Until a robot gets its hands, each wrist carries a stack of weights. This part is the first in the stack. It sits on the wrist's base, a flat 44 × 61 mm face with a central 16 mm bore, and holds the next weight, which has the same bore, 20 mm away from that face. Four M4 screws on a 36 mm circle, at 45° to the base's sides, run through the whole stack into the base. The part should weigh 110 to 140 g, keep both neighbours centred, and stay within 65 mm across. The load beyond it bends the joint by less than 2 N m. Two a year are required.

Weight, not strength, sets the size here. A 6061-T6 disc 56 mm across and 20 mm thick, with its holes, comes to about 126 g, in the middle of the range.

Everything but the screw holes is round, so it is turned in two chuckings. Each face has a spigot 15.96 mm across and 2 mm high, which enters the neighbour's 16 mm bore with 0.04 mm of play. The spigots centre the stack and leave the screws only to clamp it. Their edges have 0.5 mm chamfers, so that they find the bores.

A 10 mm hole runs through the middle. The four screw holes are 4.5 mm, drilled in a jig on the 36 mm circle. The faces outside the spigots are flat and take the clamping force.

CAD program (CadQuery, mm):

```python
"""Tool flange."""

import cadquery as cq

CLEARANCE = {2: 2.4, 2.5: 2.9, 3: 3.4, 4: 4.5, 5: 5.5}  # ISO 273 medium
LEAD_IN = 0.5
PLAY = 0.04  # off a spigot that slides into its bore
PILOT_D, PILOT_H = 16, 2  # the neighbours' bore, and the height of the spigots that enter it
TOOL_FLANGE_D, TOOL_FLANGE_T = 56, 20
TOOL_PCD = 36


def tool_holes(body):
    return body.faces(">Z").workplane(origin=(0, 0, 0)).polarArray(TOOL_PCD / 2, 45, 360, 4).hole(CLEARANCE[4])


def spigoted(d, length):
    """A round spacer whose two spigots centre it in its neighbours"""
    pilot, bore = PILOT_D - PLAY, PILOT_D - 6
    spigots = (
        cq.Workplane("XY", origin=(0, 0, -length - PILOT_H))
        .circle(pilot / 2)
        .extrude(length + 2 * PILOT_H)
        .faces("|Z")
        .edges()
        .chamfer(LEAD_IN)
    )
    return (
        cq.Workplane("XY", origin=(0, 0, -length))
        .circle(d / 2)
        .extrude(length)
        .faces("|Z")
        .edges()
        .chamfer(LEAD_IN)
        .union(spigots)
        .faces(">Z")
        .workplane(origin=(0, 0, 0))
        .hole(bore)
    )


flange = spigoted(TOOL_FLANGE_D, TOOL_FLANGE_T)

result = tool_holes(flange)
```
